Ten a year are needed of the piece that joins an exoskeleton's thigh tube to its knee. From the knee axis and the rope's plane, the carbon tube (45 mm outside, 43 inside, 0.4 mm inner chamfer) runs 38 mm forward and ends 63 mm hipward; a 30 mm muscle end passes out of it. The inner bearing, 19 × 6 mm, centres 19.5 mm legward, and a cheek lands 4 mm outward with spigots of 7 mm (52.5 hipward, 14 forward) and 5 mm (53, 57.5).

The bearings push hipward with 1,750 N, the cheek alone with 2,470 under twist. The shank link stops here on two 13 × 8 × 5 mm rubber pads, then on metal, within 46 mm of the axis: at 65 N·m when straight, its flank 34° forward of hipward and 7 mm off the axis, and at 100 N·m when bent 120°, 49° rearward and 9 mm off. The link's heel, which strikes when straight, lies 8.5 to 15 mm legward, and its arm, which strikes when bent, 4 to 22.7, but only to 15 within 26 mm of the axis. A round guard on the link, 94 mm inside and 96 outside, turns about both stops and reaches 16 mm legward.

The load comes in at a bearing well beside the tube, so I mill tube seat, posts, stops and bearing seat as one piece of 7075, from flat bar.

The tube's end bears on a shoulder: 1,750 N over 84 mm² is 21 MPa. A ferrule bonded over 32 mm takes the bending, and thins slightly toward its mouth. A 34 mm opening behind a funnel lets the muscle's end through.

The cheek's 2,470 N reaches the near post as 2,470 × 57.5 / 43.5 = 3.3 kN, so that post is 10.4 mm thick and the far one 8. Struts 8 and 5.2 mm wide join them to the bearing's boss.

Each stop is a wall with a recess for its pad and a 3 mm metal land at the outer end. There 100 N·m is 100,000 / 43 = 2.3 kN, and a brace ties that wall to the near post. Inside corners of the outline keep at least the cutter's 3.2 mm radius, and those of the pads' recesses 2.6.

The model, in build123d:

```python
"""Knee yoke. Takes the muscle's pull, the leg's twist and the stops' blows from the bearings to the carbon tube, which bears on its shoulder."""

import math
from build123d import *

FLEXION_MAX = 120
LEAD_IN = 0.4
MILL_R, LONG_MILL_R, ROOT_R = 3.2, 5.2, 1.5  # the inside corners of milled pieces
TUBE_Y = 38
TUBE_D = 45
TUBE_WALL = 0.6  # what the inner chamfer leaves of the tube's 1 mm wall at its end, and so the shoulder's width
HOOD_X = -47.5
YOKE_X, YOKE_FLANGE, YOKE_BACK_Z, STRUT_Z = -58, 5, -24, -17.5
YOKE_REAR_Y, YOKE_FRONT_Y, YOKE_CORNER_R, YOKE_REAR_R = 12, 57.5, 5, 15
FERRULE_D, FERRULE_L, FERRULE_BOND = 47.2, 32, 0.15  # it spreads the posts' push and pull round the tube
FERRULE_ROOT_L, FERRULE_NOSE_D = 5, 46.9  # past its root the tube has taken up its share, and it is thinner
MOUTH_D, MOUTH_Y = 34, 36.6  # lets the muscle's end follow the rope toward the pulley
FUNNEL_L, FUNNEL_FLAT, FUNNEL_FLAT_ANGLE, FUNNEL_CORNER_R = 7, 1.4, 15, 10  # the chamfer on the muscle's end rides over the flat
POSTS = [((-52.5, 14), 10.4, 7, 4), ((-53, 57.5), 8, 5, 3)]  # the place and diameter of each, the cheek's spigot in it, and its screw
STRUT_W, FAR_STRUT_W, FAR_STRUT_Y, BRACE_W, STRUT_BLEND = 8, 5.2, 54, 5, 10
STRUT_POCKET, STRUT_POCKET_Z = [((-30, 8), 2.6), ((-18, 2.5), 4.5)], -19.5  # in the near strut's back: the place and radius of each end, and its floor
POST_HOLLOW_D, POST_HOLLOW_Z = 4.5, -8.5  # the near post is drilled from the back, up to its thread
CHEEK_Z = 4
SPIGOT_H = 2.5
SEAT_BOSS_D = 24
SEAT_LIP_D = 16.5
OVERRUN = 3  # degrees that a pad gives before the link meets the stop's metal face
STOP_REACH, STOP_L, STOP_LAND, STOP_WALL, STOP_R = (42, 44.5), 18.5, 3, 6.5, 46  # measured along the link's flank and behind it; both stops lie inside the link's guard
BUFFER_SIZE, BUFFER_SEAT_R = (13, 8, 5), 2.6
BEARING_D = 19
BEARING_RING_W = 6
INNER_BEARING_Z = -19.5
BEARING_GRIP = 0.02
LINK_W = 40
LINK_BACK_Z = -24
LINK_WALL = 1
LINK_BOND = 0.3
HUB_D = 18
HEEL_ANGLE = 152
HEEL_L = 42
HEEL_ROOT_R = 7
HEEL_TIP_R = 2.5
HEEL_Z = -8.5
ARM_X = 49.5
UP = (Align.CENTER, Align.CENTER, Align.MIN)


def polar(radius, angle):
    return Vector(radius * math.cos(math.radians(angle)), radius * math.sin(math.radians(angle)))


def tangent(a, b):
    """Heading and length of the straight from circle a to circle b. A circle is (centre, radius), the radius negative if it is passed clockwise."""
    step, rise = Vector(b[0]) - Vector(a[0]), b[1] - a[1]
    return math.degrees(math.atan2(step.Y, step.X) - math.asin(rise / step.length)), math.sqrt(step.length**2 - rise**2)


def wrapped(*circles):
    """The face inside a belt that runs counter-clockwise round these circles."""
    headings = [tangent(a, b)[0] for a, b in zip(circles, circles[1:] + circles[:1])]
    on = lambda circle, heading: Vector(circle[0]) + polar(circle[1], heading - 90)
    with BuildSketch() as outline:
        with BuildLine():
            for k, circle in enumerate(circles):
                arriving, leaving = headings[k - 1], headings[k]
                ThreePointArc(on(circle, arriving), on(circle, arriving + (leaving - arriving) % 360 / 2), on(circle, leaving))
                Line(on(circle, leaving), on(circles[(k + 1) % len(circles)], leaving))
        make_face()
    return Sketch([face if face.normal_at().Z > 0 else -face for face in outline.faces()])


def bar(a, b, width):
    return wrapped((a, width / 2), (b, width / 2))


def blended(sketch, radius):
    """The same outline with a radius in every inside corner, as a cutter leaves it."""
    face = sketch.face()
    outside = face.outer_wire().offset_2d(radius).offset_2d(-radius)
    return Sketch([Face(outside, [hole.offset_2d(-radius).offset_2d(radius) for hole in face.inner_wires()])])


def turned(profile):
    """A solid of revolution about Z from (radius, z) corners."""
    with BuildPart() as solid:
        with BuildSketch(Plane.XZ):
            Polygon(*profile, align=None)
        revolve(axis=Axis.Z)
    return solid.part


def across_tube(x):
    """The plane across the tube at x, with its origin on the tube's axis."""
    return Plane(origin=(x, TUBE_Y, 0), x_dir=(0, 1, 0), z_dir=(1, 0, 0))


def rod(d, x0, x1):
    """A cylinder on the tube's axis."""
    return Solid.make_cylinder(d / 2, x1 - x0, across_tube(x0))


TUBE_END_X = YOKE_X - YOKE_FLANGE
TANG_W = LINK_W - 2 * (LINK_WALL + LINK_BOND)
TANG_BACK_Z = LINK_BACK_Z + LINK_WALL + LINK_BOND
HEEL_TIP = polar(HEEL_L, HEEL_ANGLE)
FLANK_SLOPE = tangent(((0, 0), -HUB_D / 2), ((ARM_X, TANG_W / 2), 0))[0]  # of the link's arm, which widens from its hub to the tube
HEEL_SLOPE = tangent(((0, 0), -HEEL_ROOT_R), (HEEL_TIP, -HEEL_TIP_R))[0]
STOPS = [(HEEL_SLOPE, HEEL_ROOT_R, 1, HEEL_Z, STOP_REACH[0]), (-FLEXION_MAX - FLANK_SLOPE, HUB_D / 2, -1, TANG_BACK_Z + BUFFER_SIZE[1] + 0.5, STOP_REACH[1])]
SEAT_TOP_Z = INNER_BEARING_Z + BEARING_RING_W / 2


def flank(stop, overrun=0):
    """The plane of the link's leading flank at a stop, or so many degrees past it. X runs out along the flank, Z away from the link."""
    heading, distance, side, *_ = stop
    heading += side * overrun
    return Plane(origin=polar(distance, heading + side * 90), x_dir=polar(1, heading), z_dir=polar(1, heading + side * 90))


def behind_stop(stop, along, behind, overrun=OVERRUN):
    """A point given along a stop's metal face and behind it."""
    return tuple(flank(stop, overrun).from_local_coords((along, 0, behind)))[:2]


(NEAR_POST, NEAR_POST_D, *_), (FAR_POST, FAR_POST_D, *_) = POSTS


def yoke_section():
    """The yoke's flange, seen along the tube."""
    r = YOKE_CORNER_R
    return wrapped(((TUBE_Y, 0), FERRULE_D / 2), ((YOKE_REAR_Y + r, 0), r), ((YOKE_REAR_Y + YOKE_REAR_R, YOKE_BACK_Z + YOKE_REAR_R), YOKE_REAR_R),
                   ((YOKE_FRONT_Y - r, YOKE_BACK_Z + r), r))


def yoke_walls():
    """The plan of the two posts, and of the flange and ferrule behind them."""
    rear, front = NEAR_POST[1] - NEAR_POST_D / 2, FAR_POST[1] + FAR_POST_D / 2
    with BuildSketch() as plan:
        with Locations((YOKE_X, rear)):
            Rectangle(YOKE_FLANGE + FERRULE_L, front - rear, align=(Align.MAX, Align.MIN))
        for (x, y), d, *_ in POSTS:
            with Locations((x, y)):
                Circle(d / 2)
                Rectangle(x - YOKE_X, d, align=(Align.MAX, Align.CENTER))
    return blended(plan.sketch, LONG_MILL_R)


def stop_plan(stop):
    """A stop's wall. It lies inside the link's guard, and leaves a cutter's way beside the post."""
    first, last = stop[4] - STOP_L, stop[4]
    with BuildSketch() as plan:
        Polygon(*[behind_stop(stop, *corner) for corner in ((first, 0), (last, 0), (last, STOP_WALL), (first, STOP_WALL))][:: stop[2]], align=None)
        Circle(STOP_R, mode=Mode.INTERSECT)
        with Locations(NEAR_POST):
            Circle(NEAR_POST_D / 2 + 2 * MILL_R, mode=Mode.SUBTRACT)
    return plan.sketch


def pad_seat(stop):
    """The recess in a stop's face, open toward the axis so that the pad can bulge."""
    first, last, depth = stop[4] - STOP_L - 2 * BUFFER_SEAT_R, stop[4] - STOP_LAND, BUFFER_SIZE[2]
    with BuildSketch() as plan:
        Polygon(*[behind_stop(stop, *corner, 0) for corner in ((first, -depth), (last, -depth), (last, depth), (first, depth))][:: stop[2]], align=None)
        fillet(plan.vertices(), BUFFER_SEAT_R)
    return plan.sketch


def yoke_plan():
    """The yoke's foot: a strut from each post to the bearing, and a braced arm for the flexion stop."""
    extension, flexion = STOPS
    far, middle = (FAR_POST[0], FAR_STRUT_Y), STOP_WALL / 2
    with BuildSketch() as plan:
        add(blended(Circle(SEAT_BOSS_D / 2, mode=Mode.PRIVATE) + bar((0, 0), far, FAR_STRUT_W), STRUT_BLEND))
        add([yoke_walls(), bar((0, 0), NEAR_POST, STRUT_W), stop_plan(extension), stop_plan(flexion)])
        add(bar(behind_stop(flexion, 0, middle - 1), behind_stop(flexion, flexion[4] - STOP_L + middle, middle), STOP_WALL - 1))
        add(bar(behind_stop(flexion, flexion[4] - 4, middle), (NEAR_POST[0] + 1, NEAR_POST[1] - 2), BRACE_W))
    return blended(plan.sketch, MILL_R)


def funnel_section():
    """The funnel's wide end, seen along the tube. A flat leaves the flange thicker where the far post bends it."""
    shoulder = TUBE_D / 2 - TUBE_WALL
    with BuildSketch() as section:
        with Locations(Pos(TUBE_Y, 0) * Rot(0, 0, FUNNEL_FLAT_ANGLE)):
            Circle(shoulder)
            with Locations((shoulder - FUNNEL_FLAT, 0)):
                Rectangle(TUBE_D, TUBE_D, align=(Align.MIN, Align.CENTER), mode=Mode.SUBTRACT)
        fillet(section.edges().filter_by(GeomType.LINE).vertices(), FUNNEL_CORNER_R)
    return section.sketch


bore = TUBE_D / 2 + FERRULE_BOND
with BuildPart() as yoke:
    extrude(Pos(0, 0, YOKE_BACK_Z) * yoke_plan(), amount=STRUT_Z - YOKE_BACK_Z, dir=(0, 0, 1))
    extrude(Pos(0, 0, YOKE_BACK_Z) * yoke_walls(), amount=CHEEK_Z - YOKE_BACK_Z, dir=(0, 0, 1))
    split(bisect_by=Plane.YZ.offset(YOKE_X))
    with BuildSketch(Plane.XZ.offset(-TUBE_Y)):  # the root between the far post's top and the flange
        with Locations((YOKE_X, CHEEK_Z)):
            Rectangle(ROOT_R, ROOT_R, align=Align.MIN)
            Circle(ROOT_R, align=Align.MIN, mode=Mode.SUBTRACT)
    extrude(amount=TUBE_Y - FAR_POST[1] - FAR_POST_D / 2)
    with BuildSketch(Plane.YZ.offset(YOKE_X)):  # the far post keeps to the flange's outline
        with Locations((YOKE_FRONT_Y - YOKE_CORNER_R, 0)):
            Rectangle(TUBE_D, 2 * TUBE_D, align=(Align.MIN, Align.CENTER))
        add(yoke_section(), mode=Mode.SUBTRACT)
    extrude(amount=2 * FAR_POST_D, mode=Mode.SUBTRACT)
    extrude(Plane.YZ.offset(YOKE_X) * yoke_section(), amount=YOKE_FLANGE, dir=(-1, 0, 0))
    add([rod(FERRULE_NOSE_D, TUBE_END_X - FERRULE_L, TUBE_END_X), rod(FERRULE_D, TUBE_END_X - FERRULE_ROOT_L, TUBE_END_X)])
    with Locations((0, 0, YOKE_BACK_Z)):
        Cylinder(SEAT_BOSS_D / 2, SEAT_TOP_Z - YOKE_BACK_Z, align=UP)
    for stop in STOPS:
        extrude(Pos(0, 0, STRUT_Z) * stop_plan(stop), amount=stop[3] - STRUT_Z, dir=(0, 0, 1))
        extrude(Pos(0, 0, stop[3]) * pad_seat(stop), amount=BUFFER_SIZE[1], dir=(0, 0, -1), mode=Mode.SUBTRACT)
    with Locations(across_tube(TUBE_END_X).location):  # the tube's seat, and a funnel that leads the muscle's end into the mouth when it sags
        add(turned([(0, -FERRULE_L), (bore + 0.3, -FERRULE_L), (bore, 0.3 - FERRULE_L), (bore, 0), (0, 0)]), mode=Mode.SUBTRACT)
    add(Plane.YZ.offset(TUBE_END_X) * extrude(funnel_section(), amount=FUNNEL_L, taper=45, mode=Mode.PRIVATE), mode=Mode.SUBTRACT)
    add(Pos(0, MOUTH_Y - TUBE_Y) * rod(MOUTH_D, TUBE_END_X, HOOD_X), mode=Mode.SUBTRACT)
    with Locations((0, 0, SEAT_TOP_Z)):
        CounterBoreHole(SEAT_LIP_D / 2, (BEARING_D - BEARING_GRIP) / 2, BEARING_RING_W)
        CounterSinkHole(SEAT_LIP_D / 2, BEARING_D / 2 + LEAD_IN, counter_sink_angle=90)
    for at, _, spigot_d, thread in POSTS:
        with Locations((*at, CHEEK_Z)):
            CounterBoreHole(thread / 2, spigot_d / 2, SPIGOT_H + 0.7, 3.25 * thread)
    extrude(Pos(0, 0, YOKE_BACK_Z) * wrapped(*STRUT_POCKET), amount=STRUT_POCKET_Z - YOKE_BACK_Z, dir=(0, 0, 1), mode=Mode.SUBTRACT)
    with Locations((*NEAR_POST, YOKE_BACK_Z)):
        Cylinder(POST_HOLLOW_D / 2, POST_HOLLOW_Z - YOKE_BACK_Z, align=UP, mode=Mode.SUBTRACT)

result = yoke.part
```
